Back of a robot's body, 360 × 252 mm. It must come off from outside, for a battery change. Seen from behind, u runs right from the centre and v up from the lower edge.

- Behind it: jambs beyond u = ±158, and a rail with M3 nuts at (±92, 231).
- The chassis plate takes M4 screws from below at u = ±85, 20 mm inside the outer face.
- Service panel 198 × 90 mm, centred at v = 193, M3 screws at (±92, 155 and 231). A 167.4 × 68 mm duct passes behind it.
- Charging block behind the wall, 102 × 90 mm, v = −36 to 54. Its 96 × 42 mm boss comes through at v = 17; screws at (±15, −25), M4 studs on the wall's inner face at (±15, 46). A brace takes the docking push.
- Infrared receiver and aerial: 56 mm wide, v = 71 to 110.
- 56 mm knob at (−78, 73), 22 mm button at (116, 81), 8 mm socket at (76, 81).
- Disinfectant.
- 300 a year.

Everything here must come undone from outside. Two tabs folded in at the foot have holes for pressed-in nuts, and screws reach them from below. At the top the panel's upper screws pass through the wall into the rail, so they hold panel and wall together. The lower two get nuts in the wall itself.

Since the brace carries the docking push, 1.2 mm DC01 is enough. It is laser cut, folded and powder coated. A 10 mm lip stiffens the top edge.

The charging block hangs below the body, so the wall grows a tongue, 122 mm wide and 42 mm deep, that covers it. The boss has 0.3 mm of room all round. Two M4 × 20 studs, welded on inside, hold the block's top and the brace; the program doesn't draw them. Their nuts stay on when the wall comes off: the brace comes with it, once its own two M4 screws are out from below the chassis plate.

Steel would block both infrared and radio, hence one 66 × 41 mm window for receiver and aerial. The hatch is 170 × 76 mm and passes the duct with 1.3 mm a side. The knob gets a 62 mm opening.

CAD program (FreeCAD, mm):

```python
"""Rear wall."""

import FreeCAD as App
import Part
from FreeCAD import Vector

WIDTH = 360
HALF_W = WIDTH / 2
SKIRT_Z = 104
SEAM_Z = 356
SKIN = 1.2
CLEAR = {3: 3.4, 4: 4.5, 6: 6.6}  # clearance holes
CLINCH = {3: (4.2, 6.3, 1.5), 4: (5.4, 7.9, 2), 6: (8.7, 11, 4)}  # self-clinching nuts: hole, body, height
SHELL_H = SEAM_Z - SKIRT_Z
LIP = 10
TAB_W = 26
TAB_L = 28
REAR_TAB_U = 85
REAR_SCREW_IN = 20
PANEL_V = 193
HATCH = (170, 76)
PANEL_SCREWS = [(u, PANEL_V + v) for u in (-92, 92) for v in (-38, 38)]
DOCK_WINDOW, DOCK_V = (66, 41), 90
RELEASE_AT, JACK_AT, POWER_AT = (78, 73), (-76, 81), (-116, 81)
BUTTON_D = 22
JACK_D = 8
WELL_BORE = 62
TONGUE = (122, 42)
CONTACT_V = (6, 28)
BOSS = (96, 42)
BOSS_V = sum(CONTACT_V) / 2
BLOCK_SCREWS = [(u, -25) for u in (-15, 15)]


def folded(corners, t, u, width):
    """A sheet with one square bend, width wide about x = u: its outer face runs through the (y, z) corners, and the metal lies to its left."""
    r = t
    a, b, c = [Vector(u - width / 2, y, z) for y, z in corners]
    way_in, way_out = (b - a).normalize(), (c - b).normalize()
    centre = b + (way_out - way_in) * (r + t)
    middle = (way_in - way_out).normalize()
    outer = [centre - way_out * (r + t), centre + middle * (r + t), centre + way_in * (r + t)]
    inner = [centre + way_in * r, centre + middle * r, centre - way_out * r]
    a_back, c_back = a + way_out * t, c - way_in * t
    section = Part.Wire([
        Part.LineSegment(a, outer[0]).toShape(),
        Part.Arc(*outer).toShape(),
        Part.LineSegment(outer[2], c).toShape(),
        Part.LineSegment(c, c_back).toShape(),
        Part.LineSegment(c_back, inner[0]).toShape(),
        Part.Arc(*inner).toShape(),
        Part.LineSegment(inner[2], a_back).toShape(),
        Part.LineSegment(a_back, a).toShape(),
    ])
    return Part.Face(section).extrude(Vector(width, 0, 0))


def rounded_plate(w, h, r, v, y, t):
    """An upright plate with rounded corners, centred on (0, v), from y to y + t."""
    plate = Part.makeBox(w, t, h, Vector(-w / 2, y, v - h / 2))
    return plate.makeFillet(r, [e for e in plate.Edges if e.BoundBox.YLength > t / 2])


def corner_cutter(half):
    """Mitres a top flange of the lower shell and relieves its bend, at the corner (half, 0); the wall lies along x, its flange toward +y."""
    relief = 2 * SKIN + 0.2
    points = [(half - relief, -1), (half + 1, -1), (half + 1, LIP + 1), (half - LIP - 1.2, LIP + 1), (half - relief, relief - 0.2)]
    outline = Part.makePolygon([Vector(x, y, SHELL_H - relief) for x, y in points + points[:1]])
    return Part.Face(outline).extrude(Vector(0, 0, relief + 1))


def make_rear_wall():
    """y = 0 is its outer face, x is the brief's u and z its v; the tongue below carries the charging contacts. RELEASE_AT, JACK_AT and POWER_AT count u to the left, so their signs are turned here."""
    wall = folded([(LIP, SHELL_H), (0, SHELL_H), (0, 0)], SKIN, 0, WIDTH)
    wall = wall.fuse(rounded_plate(TONGUE[0], 2 * TONGUE[1], 4, 0, 0, SKIN)).removeSplitter()
    for u in (-REAR_TAB_U, REAR_TAB_U):
        gap_w = TAB_W + 2 * SKIN
        wall = wall.cut(Part.makeBox(gap_w, 4 * SKIN, 3 * SKIN, Vector(u - gap_w / 2, -2 * SKIN, 0)))
        wall = wall.fuse(folded([(0, 4 * SKIN), (0, 0), (TAB_L, 0)], SKIN, u, TAB_W)).removeSplitter()
        wall = wall.cut(Part.makeCylinder(CLINCH[4][0] / 2, 4 * SKIN, Vector(u, REAR_SCREW_IN, -2 * SKIN)))

    cutters = []
    for size, v in ((HATCH, PANEL_V), (DOCK_WINDOW, DOCK_V), ((BOSS[0] + 0.6, BOSS[1] + 0.6), BOSS_V)):
        cutters.append(rounded_plate(size[0], size[1], 2, v, -1, SKIN + 2))
    for d, spots in ((WELL_BORE, [RELEASE_AT]), (BUTTON_D + 0.3, [POWER_AT]), (JACK_D + 0.3, [JACK_AT]), (CLINCH[3][0], PANEL_SCREWS), (CLEAR[4], BLOCK_SCREWS)):
        for u, v in spots:
            cutters.append(Part.makeCylinder(d / 2, SKIN + 2, Vector(-u, -1, v), Vector(0, 1, 0)))
    cutter = corner_cutter(HALF_W)
    cutters += [cutter, cutter.mirror(Vector(0, 0, 0), Vector(1, 0, 0))]
    return wall.cut(cutters).removeSplitter()


result = make_rear_wall()
Part.show(result)
```
